Right wall of the roller carriage, 2752 × 566. Datum: its front lower corner (y back, z up).

- Nine flange bearings outside: 30 mm shafts at z 137, y 103, pitch 266.5; M10 screws 42.5 above and below.
- Ribs inside, M10: y 20, 555, 1105, 1655, 2205, 2732; z 10, 556.
- Pusher rail inside, z 459: 14 M5 from y 135, pitch 180. Its stop, M8: y 2589; z 446, 472.
- Screw supports, M8: y 63, 82, 2501.5; z 285, 353.
- Roller reducer: nose 68 at (2501.5, 137), M8 on a 70 square.
- Pusher reducer, M8: y 2685, 2723; z 289, 349.
- M12 sensors: z 261; y 13, 2185.
- Mouth screws, M6: y 40; z 39, 524.
- Cable: (2635, 169).

The front roller brings 4.9 kN, 1.08 m ahead of the carriage's support. 20 a year.

Nearly everything in the carriage hangs on this wall, so its hole pattern must be true. One laser-cut S355 plate, drilled and tapped in a jig, holds all the positions.

Standing on edge, 566 mm deep, the wall is a strong beam. The front roller's 4.9 kN at 1.08 m gives 5.3 kN·m. With a bearing's holes taken out, a 6 mm wall sees about 19 N/mm². The same 6 mm gives the M5 rail screws seven turns of thread.

Shaft holes are 36 mm, to clear the 30 mm journals. The bearings' M10 screws need more thread than the wall has, so their 12.5 mm holes take the pilots of weld nuts on the inside. Rib, support and reducer screws pass through plain clearance holes. The roller reducer's nose has 0.4 mm of play. The sensors screw into M12 threads, and the cable hole is 30 mm, for a grommet.

CAD program (FreeCAD, mm):

```python
"""Right cheek, the carriage's right wall. y and z are the vehicle's: the brief's datum corner lies at y -1405, z 471. x runs outward from the inner face."""

import FreeCAD as App
import Part
from FreeCAD import Vector


def grid(us, vs):
    return [(u, v) for u in us for v in vs]


def both(size):
    return (-size, size)


def row(first, pitch, count):
    return [first + pitch * i for i in range(count)]


CLEAR = {3: 3.4, 4: 4.5, 5: 5.5, 6: 6.6, 8: 9, 10: 11, 12: 13.5, 16: 17.5, 20: 22}  # ISO 273, medium
WELD_NUT_PILOT = (12.5, 1.15)
SENSOR_THREAD = 12  # M12 x 1 barrel
GUIDE_20 = {"block_l": 78}  # size 20
NOSE_D = 68
NOSE_SCREWS = grid(both(35), both(35))
# BK and BF screw supports
BK17 = {"across": 68, "length": 35, "along": (8, 27)}
BF17 = {"across": 68, "length": 23, "along": (11.5,)}
CHAIN_PITCH = 12.7
RAIL_STOP, RAIL_STOP_SCREWS = (50, 30, 45), both(13)
BOX_Y = (-1410, 1350)
BOX_Z = (467, 1040)
MOUTH_T = 5
BED_T = 4
LID_T = 3
CHEEK_T = 6
TAIL_T = 3
INSIDE_Y, INSIDE_Z = (BOX_Y[0] + MOUTH_T, BOX_Y[1] - TAIL_T), (BOX_Z[0] + BED_T, BOX_Z[1] - LID_T)
RIB = (40, 20)
RIBS_Y = (INSIDE_Y[0] + RIB[0] / 2, -850, -300, 250, 800, INSIDE_Y[1] - RIB[0] / 2)
RIBS_Z = (INSIDE_Z[0] + RIB[1] / 2, INSIDE_Z[1] - RIB[1] / 2)
ROLLER_Z = 608
ROLLER_PITCH = 21 * CHAIN_PITCH - 0.2
ROLLERS_Y = row(-1302, ROLLER_PITCH, 9)
ROLLER_DRIVE_Y = ROLLERS_Y[-1] + ROLLER_PITCH
ROLLER_SHAFT = 30
FLANGE_SCREWS = both(42.5)
FLANK_LEVELS = (510, 995)
MOUTH_SCREWS = grid((-1365,), FLANK_LEVELS)  # from inside
PACK = (920, 2200, 270)
PACK_SENSORS = grid((BOX_Y[0] + 18, BOX_Y[0] + PACK[1] - 10), (732,))  # one watches the mouth, the other that the pack is home
CHEEK_WAY = (1230, 640)
CHEEK_WAY_D = 30
PUSH = PACK[1] + 100
YOKE_Y = 985
YOKE_T = 20
PUSH_SCREW_Z = 790
PUSH_RAIL_Z = 930
PUSH_BLOCKS_Y = (YOKE_Y + YOKE_T + 40, YOKE_Y + YOKE_T + 125)
PUSH_RAIL_Y = (-1300, PUSH_BLOCKS_Y[1] + GUIDE_20["block_l"] / 2)
PUSH_RAIL_HOLES = row(30, 60, 41)
PUSH_RAIL_SCREWS = PUSH_RAIL_HOLES[::3]
PUSH_SUPPORTS_Y = (YOKE_Y - PUSH - BK17["length"], 1085)
PUSH_DRIVE_Y = 1230
PUSH_DRIVE_SCREWS = grid(both(30), (50, 88))
X = Vector(1, 0, 0)


def shifted(points, centres):
    return [(a + u, b + v) for a, b in centres for u, v in points]


def holes(d, points):
    """Cylinders along x through the cheek, at points (y, z)."""
    return [Part.makeCylinder(d / 2, CHEEK_T + 2, Vector(-1, y, z), X) for y, z in points]


def support_screws(support):
    return grid(both(support["across"] / 2), support["along"])


RIB_HOLES = grid(RIBS_Y, RIBS_Z)
BEARING_HOLES = [(y, ROLLER_Z + z) for y in ROLLERS_Y for z in FLANGE_SCREWS]
ROLLER_DRIVE_HOLES = shifted(NOSE_SCREWS, [(ROLLER_DRIVE_Y, ROLLER_Z)])
PUSH_SUPPORT_HOLES = [(y + along, PUSH_SCREW_Z + z) for support, y in zip((BK17, BF17), PUSH_SUPPORTS_Y) for z, along in support_screws(support)]
PUSH_DRIVE_HOLES = [(PUSH_DRIVE_Y + y, PUSH_SCREW_Z + z) for z, y in PUSH_DRIVE_SCREWS]
PUSH_STOP_Y = PUSH_RAIL_Y[1] + RAIL_STOP[1] / 2
drives = True

part = Part.makeBox(CHEEK_T, INSIDE_Y[1] - INSIDE_Y[0], INSIDE_Z[1] - INSIDE_Z[0], Vector(0, INSIDE_Y[0], INSIDE_Z[0]))
cuts = holes(ROLLER_SHAFT + 6, grid(ROLLERS_Y, (ROLLER_Z,)))
cuts += holes(5, [(PUSH_RAIL_Y[0] + y, PUSH_RAIL_Z) for y in PUSH_RAIL_SCREWS])
cuts += holes(WELD_NUT_PILOT[0], BEARING_HOLES)
cuts += holes(CLEAR[10], RIB_HOLES)
cuts += holes(CLEAR[8], PUSH_SUPPORT_HOLES + [(PUSH_STOP_Y, PUSH_RAIL_Z + z) for z in RAIL_STOP_SCREWS])
cuts += holes(CLEAR[6], MOUTH_SCREWS)
if drives:
    cuts += holes(NOSE_D + 0.4, [(ROLLER_DRIVE_Y, ROLLER_Z)])
    cuts += holes(CLEAR[8], ROLLER_DRIVE_HOLES + PUSH_DRIVE_HOLES)
    cuts += holes(SENSOR_THREAD, PACK_SENSORS)
    cuts += holes(CHEEK_WAY_D, [CHEEK_WAY])

result = part.cut(cuts)
Part.show(result)
```
